This is the removable top of a folding pocket quadcopter. Millimetres from the body's centre; ground z 0, nose −y.

- Lower shell: 28.4 square, rim z 14.7. Its 1.4 screws reach z 18.5 on the pivots, (±16.5, ±16.5).
- Its rear wall is open up to the rim for the switch (x −4.4, 3.8 wide) and the charging socket (x 4.6, 7.9 wide), whose tops are at z 13.9; close both openings above them.
- Arm barrels: 8.4 across, top z 18.3, to be kept down. Each has two V grooves, floor radius 3.9, 115° apart; the arm must click into both and resist 1.3 mN m. Its web, 5 wide and as high as the barrel, points outward on the diagonal when open and folds 115° anticlockwise from above; keep its way clear.
- Main board, top z 14.7: hold it down round 1.2 pegs at (±10.6, −7), (±10.6, 6), which end at z 16.2.
- Two 0.45 motor leads per corner lie in a fork at z 17.7; clamp them.
- Trim rings snap on over the pivots: bore 8.2, z 18.4 to 20.4, two opposite barbs reaching in to radius 3.55.
- Camera barrel: 3.7 across, axis z 14.75.
- Propellers sweep above z 24.
- Let out 0.8 W of heat.
- Falls of 1.5 m; no side cores; 200,000 a year.

One ABS injection moulding closes the body, holds the arms and supplies their click springs, so no separate springs are bought. The walls are 0.9 mm and the peak is at z 22.2, clear of the blades.

Over each pivot an ear 7.7 mm across stands on a neck 4 mm wide. Its underside at z 18.4 leaves the barrel 0.1 mm. A boss under it takes the screw in a 1.1 mm pilot, and two pockets receive the ring's barbs.

Beside each barrel runs a curved wall about 1 mm thick, free along both edges and at its far end. Its nose reaches radius 3.65, 0.25 mm deeper than the groove's floor, so it always presses. The flank toward the wall's root slopes 15 degrees, because folding drags the wall onto the barrel and a steep one would lock; the other slopes 45.

Sleeves round the pegs hold the board down, and small pads squeeze the leads to 0.35 mm. Two vents on the side hoods let the warm air out.

The part in CadQuery (millimetres):

```python
"""Upper shell."""

import math
import cadquery as cq

WALL = 0.9  # of the shells
DRAFT = 0.6
PLAY = 0.1
CATCH_PLAY = 0.2  # along a catch, so that it still drops in when both pieces stray
BLEND, ROOT_R = 0.3, 0.5  # in inside corners, and at the roots that bend in a crash
PIVOT = 16.5  # from the middle, in x and y
FOLD = 115  # anticlockwise from above
CORNERS = {"front left": 225, "front right": 315, "rear right": 45, "rear left": 135}
SEAM_Z = 14.7
RIM_Z = SEAM_Z + PLAY
LEDGE_Z, EAVE_Z, REAR_LEDGE_Z, CROWN_Z, PEAK_Z = 16.2, 17.1, 18, 21.6, 22.2
EAR_Z = 18.4
NECK_Z = 19.3
EAR_TOP = 20
ARM_TOP = EAR_Z - PLAY
BODY = 28.4
CROWN = [(7.5, 0), (10.1, 5.3), (8.8, 8.8)]
EAVE = [(12, 0), (14.5, 9.7), (17.6, 17.6)]
REAR_LEDGE_W = 23
HOOD_W, HOOD_OUT, HOOD_TOP = 8.3, 14.5, 17.7
PANEL_W = 4.4
PANEL_DEPTH = 0.3
LAMP_TOP = 15.3
VENT_X, VENT_W, VENT_L = 12.7, 1.0, 2.8
NOSE_W, NOSE_OUT, NOSE_TOP = 7.5, 14.9, 18.3
BEZEL_R, BEZEL_OUT, SNOUT_R, SNOUT_OUT, LENS_BORE_R = 3.5, 15.5, 2.8, 17.6, 1.9
CAMERA_Z = SEAM_Z + PLAY / 2
BARREL_R = 4.2
SOCKET_R, SOCKET_OUT = BARREL_R + PLAY, 5.35  # the curved stop wall of both shells
EAR_R, NECK_W, NECK_L, RING_R = 3.85, 4, 5.7, 5.2
RING_BARB_W, RING_BARB_R, RING_BARB_TOP = 2, 3.55, 18.95
BOSS_R, PILOT_D, PILOT_TOP = 1.45, 1.1, 19
SCREW_D = 1.4
DETENT_ANGLE = 306
DETENT_TIP = 3.65
DETENT_FLAT = 0.3
DETENT_RAMP, DETENT_BACK = 15, 45  # flanks toward the spring wall's root and its end; folding drags the wall onto the barrel, so a steep ramp would lock
DETENT_CREST = (15.2, 16.4)
MOTOR_LEAD_D = 0.45
WIRE_SLOT_W = 2.4
WIRE_GRIP_Z = 17.7
WIRE_GRIP_GAP = MOTOR_LEAD_D - 0.1
LEAD_IN = 0.3
WEB_W = 5
BOARD = 25.8
BOARD_T = 0.8
BOARD_HOLE_D = 1.4
BOARD_Z = SEAM_Z - BOARD_T
BOARD_TAB = 0.6  # over the charging socket's mouth
PEGS = [(side * 10.6, y) for side in (-1, 1) for y in (-7, 6)]
SLEEVE_R = 1.6
SWITCH_X = -4.4
CHARGE_X, CHARGE_W = 4.6, 7.5
PORTS = [(SWITCH_X, 3.6), (CHARGE_X, CHARGE_W + 2 * PLAY)]  # (x, width) of the openings in the rear wall
LEAN = math.tan(math.radians(DRAFT))
ROOM = BODY - 2 * WALL
GRIP_R = (SOCKET_R + SOCKET_OUT + PLAY) / 2


def around(angle, radius=0):
    """The place at a radius along +X, turned about the upright axis."""
    return cq.Location((0, 0, 0), (0, 0, 1), angle) * cq.Location((radius, 0, 0))


PIVOTS = [around(angle, PIVOT * math.sqrt(2)) for angle in CORNERS.values()]
SIDES = [around(0), around(180)]


def placed(part, places):
    """A copy of the part at each place."""
    return cq.Workplane("XY").newObject([part.val().moved(place) for place in places])


def polar(radius, angle):
    return radius * math.cos(math.radians(angle)), radius * math.sin(math.radians(angle))


def turned(profile):
    """The solid of an (r, z) outline turned about the upright axis."""
    return cq.Workplane("XZ").polyline(profile).close().revolve(360, (0, 0, 0), (0, 1, 0))


def drafted(width, length, z_wide, z_narrow, at=(0, 0), draft=DRAFT):
    """A block that has its size at z_wide and narrows toward z_narrow."""
    less = abs(z_narrow - z_wide) * math.tan(math.radians(draft))
    return (
        cq.Workplane("XY", origin=(at[0], at[1], z_wide))
        .rect(width, length)
        .workplane(offset=z_narrow - z_wide)
        .rect(width - 2 * less, length - 2 * less)
        .loft(ruled=True)
    )


def lofted(*sections):
    """The ruled solid through (outline, z) sections."""
    wires = [cq.Wire.makePolygon([(x, y, z) for x, y in outline], close=True) for outline, z in sections]
    return cq.Workplane(obj=cq.Solid.makeLoft(wires, True))


def pyramid(outline, z, peak_z):
    """The solid between an outline at z and a peak on the upright axis."""
    rim = [(x, y, z) for x, y in outline]
    polygons = [rim] + [[a, b, (0, 0, peak_z)] for a, b in zip(rim, rim[1:] + rim[:1])]
    faces = [cq.Face.makeFromWires(cq.Wire.makePolygon(points, close=True)) for points in polygons]
    return cq.Workplane(obj=cq.Solid.makeSolid(cq.Shell.makeShell(faces)))


def arm_sweep(margin=0):
    """The plan of all that the web passes over between its two stops."""
    half, reach = WEB_W / 2 + margin, 2 * SOCKET_OUT
    folded_x, folded_y = polar(half, FOLD + 90)
    reach_x, reach_y = polar(reach, FOLD)
    return [(0, -half), (reach, -half), polar(reach * 1.5, FOLD / 2), (folded_x + reach_x, folded_y + reach_y), (folded_x, folded_y)]


def stop_wall(z0, z1, margin=0):
    """The curved wall behind a barrel, before its bore is cut."""
    return (
        turned([(0, z0), (SOCKET_OUT, z0), (SOCKET_OUT - (z1 - z0) * LEAN, z1), (0, z1)])
        .union(drafted(NECK_L, NECK_W + 2 * PLAY, z0, z1, at=(-NECK_L / 2, 0)))
        .cut(lofted((arm_sweep(margin), z0), (arm_sweep(margin + (z1 - z0) * LEAN), z1)))
    )


def detent_vee(tip):
    """A wedge that points at the pivot from +X, with its ramp toward -Y and its steep back toward +Y."""
    ramp_x, ramp_y = polar(2.1, DETENT_RAMP - 90)
    back_x, back_y = polar(1.2, 90 - DETENT_BACK)
    half = DETENT_FLAT / 2
    return [(tip, -half), (tip + ramp_x, ramp_y - half), (tip + back_x, back_y + half), (tip, half)]


def bezel_half():
    """The half of the camera's bezel above the seam."""
    inner = ROOM / 2 + WALL / 2
    return (
        cq.Workplane("XY", origin=(0, 0, CAMERA_Z))
        .polyline([(0, -inner), (BEZEL_R, -inner), (BEZEL_R, LEAD_IN - BEZEL_OUT), (BEZEL_R - LEAD_IN, -BEZEL_OUT), (SNOUT_R, -BEZEL_OUT),
                   (SNOUT_R, LEAD_IN - SNOUT_OUT), (SNOUT_R - LEAD_IN, -SNOUT_OUT), (0, -SNOUT_OUT)])
        .close()
        .revolve(360, (0, 0, 0), (0, 1, 0))
        .intersect(cq.Workplane("XY", origin=(0, 0, RIM_Z)).box(2 * BODY, 2 * BODY, BODY, centered=(True, True, False)))
    )


def lens_bore():
    return cq.Workplane("XZ", origin=(0, WALL - ROOM / 2, CAMERA_Z)).circle(LENS_BORE_R).extrude(SNOUT_OUT)


def star(eighth, inset=0):
    """The canopy's outline, mirrored and repeated from one eighth."""
    half = [(u - inset, min(v, u - inset)) for u, v in eighth]
    quarter = half + [(v, u) for u, v in half[-2:0:-1]]
    return [(x * c - y * s, x * s + y * c) for c, s in ((1, 0), (0, 1), (-1, 0), (0, -1)) for x, y in quarter]


def canopy(wall=0):
    """The faceted top with its ledges and three hoods: its outside, or the room that lies a wall further in."""
    width, slope_in, under = BODY - PLAY - 2 * wall, 0.7 * wall, RIM_Z - wall
    eave, crown = star(EAVE, wall), star(CROWN, slope_in)
    eave_z, crown_z = EAVE_Z - wall / 2, CROWN_Z - wall
    hood_out, nose_out = width / 2 - PLAY if wall else HOOD_OUT, NOSE_OUT - wall
    return (
        cq.Workplane("XY", origin=(0, 0, under))
        .polyline(eave)
        .close()
        .extrude(eave_z - under)
        .union(lofted((eave, eave_z), (crown, crown_z)))
        .union(pyramid(crown, crown_z, PEAK_Z - wall))
        .union(drafted(2 * BODY, 2 * BODY, under, LEDGE_Z - wall, draft=0))
        .union(drafted(REAR_LEDGE_W, BODY / 2, under, REAR_LEDGE_Z - wall, at=(0, BODY / 2), draft=0))
        .intersect(drafted(width, width, under, PEAK_Z + 1))
        .union(drafted(2 * hood_out, HOOD_W - 2 * wall, under, HOOD_TOP - wall))
        .union(drafted(NOSE_W - 2 * wall + PLAY, nose_out, under, NOSE_TOP - wall, at=(0, -nose_out / 2)))
    )


def make_upper_shell():
    height, hole_r = EAR_Z - RIM_Z, BOARD_HOLE_D / 2

    room = canopy(WALL).cut(placed(turned([(0, RIM_Z - WALL), (SOCKET_OUT + PLAY, RIM_Z - WALL), (SOCKET_OUT + 2 * PLAY, PEAK_Z), (0, PEAK_Z)]), PIVOTS))
    # sleeves over the pegs hold the flight board down
    sleeve = turned([(hole_r + LEAD_IN, RIM_Z), (SLEEVE_R, RIM_Z), (SLEEVE_R + PLAY, PEAK_Z), (hole_r - PLAY, PEAK_Z), (hole_r, RIM_Z + LEAD_IN)])
    room = room.cut(placed(sleeve, [cq.Location((x, y, 0)) for x, y in PEGS]))

    # its crest presses the barrel on the post; the slope below leads it in, and that above lets it spring off the core
    low, high = DETENT_CREST
    nose = lofted(
        (detent_vee(EAR_R + PLAY / 2), ARM_TOP),
        (detent_vee(DETENT_TIP), high),
        (detent_vee(DETENT_TIP + (high - low) * LEAN), low),
        (detent_vee(DETENT_TIP + LEAD_IN), RIM_Z),
    )

    # rounds the spring wall's top into the neck
    root_y, root_z = -NECK_W / 2 - ROOT_R, ARM_TOP + ROOT_R
    mid_y, mid_z = polar(ROOT_R, -45)
    root = (
        cq.Workplane("YZ")
        .moveTo(root_y, ARM_TOP)
        .lineTo(root_y + ROOT_R, ARM_TOP)
        .lineTo(root_y + ROOT_R, root_z)
        .threePointArc((root_y + mid_y, root_z + mid_z), (root_y, ARM_TOP))
        .close()
        .extrude(-SOCKET_OUT)
        .intersect(turned([(SOCKET_R, ARM_TOP), (RING_R, ARM_TOP), (RING_R, NECK_Z), (SOCKET_R, NECK_Z)]))
    )

    shell = canopy().union(bezel_half()).cut(room).cut(lens_bore())

    # Seat of the ring, the spring wall, and the ear on its neck
    shell = (
        shell.cut(placed(turned([(0, ARM_TOP), (RING_R + PLAY / 2, ARM_TOP), (RING_R + PLAY, PEAK_Z), (0, PEAK_Z)]), PIVOTS))
        .union(placed(stop_wall(RIM_Z, ARM_TOP, margin=PLAY), PIVOTS))
        .union(placed(drafted(NECK_L - PLAY, NECK_W, ARM_TOP, NECK_Z, at=((PLAY - NECK_L) / 2, 0), draft=0), PIVOTS))
        .cut(placed(turned([(0, RIM_Z), (SOCKET_R + height * LEAN, RIM_Z), (SOCKET_R, EAR_Z), (0, EAR_Z)]), PIVOTS))
        .union(placed(root, PIVOTS))
        .cut(placed(drafted(3, WIRE_SLOT_W, RIM_Z, EAR_Z, at=(-SOCKET_R - 0.5, 0)), PIVOTS))  # way for the motor's leads
        .union(placed(drafted(WALL, 2 * MOTOR_LEAD_D + PLAY, EAR_Z, WIRE_GRIP_Z + WIRE_GRIP_GAP, at=(-GRIP_R, 0), draft=15), PIVOTS))  # pad that squeezes them in the fork
        .union(placed(turned([(0, EAR_Z), (EAR_R, EAR_Z), (EAR_R, EAR_TOP - PLAY), (EAR_R - PLAY, EAR_TOP), (0, EAR_TOP)]), PIVOTS))
    )

    # Screw boss
    shell = (
        shell.union(placed(turned([(0, SEAM_Z), (BOSS_R - PLAY / 2, SEAM_Z), (BOSS_R, EAR_Z), (0, EAR_Z)]), PIVOTS))
        .cut(placed(turned([(0, SEAM_Z), (SCREW_D / 2, SEAM_Z), (PILOT_D / 2, SEAM_Z + LEAD_IN), (PILOT_D / 2, PILOT_TOP), (0, PILOT_TOP)]), PIVOTS))
        .edges("%CIRCLE")
        .filter(lambda edge: abs(edge.Center().z - EAR_Z) + abs(edge.radius() - BOSS_R) < PLAY / 10)
        .fillet(BLEND)
    )

    # Noses of the detents, and pockets under the ears for the rings' barbs
    barbs = [pivot * around(angle, RING_BARB_R - 2 * PLAY + WALL / 2) for pivot in PIVOTS for angle in (90, 270)]
    shell = (
        shell.union(placed(nose, [pivot * around(DETENT_ANGLE) for pivot in PIVOTS]))
        .cut(placed(drafted(WALL, RING_BARB_W + 2 * PLAY, EAR_Z, RING_BARB_TOP + CATCH_PLAY), barbs))
    )

    # Each side hood has a sunk panel, a lamp window under it and a vent on top
    shell = (
        shell.cut(placed(drafted(2, PANEL_W, HOOD_TOP, RIM_Z, at=(HOOD_OUT - PANEL_DEPTH + 1, 0), draft=0), SIDES))
        .cut(placed(drafted(3, PANEL_W - 2 * PLAY, RIM_Z, LAMP_TOP, at=(BODY / 2, 0), draft=0), SIDES))
        .cut(placed(drafted(VENT_W, VENT_L, HOOD_TOP, LEDGE_Z, at=(VENT_X, 0), draft=0), SIDES))
    )

    # Tabs close the rear openings down to the board
    for (x, width), thickness in zip(PORTS, (WALL, (BODY - BOARD) / 2 - BOARD_TAB - 2 * PLAY)):
        shell = shell.union(drafted(width - 2 * PLAY, thickness, RIM_Z, BOARD_Z + PLAY, at=(x, (BODY - PLAY - thickness) / 2), draft=0))
    return shell


result = make_upper_shell()
```
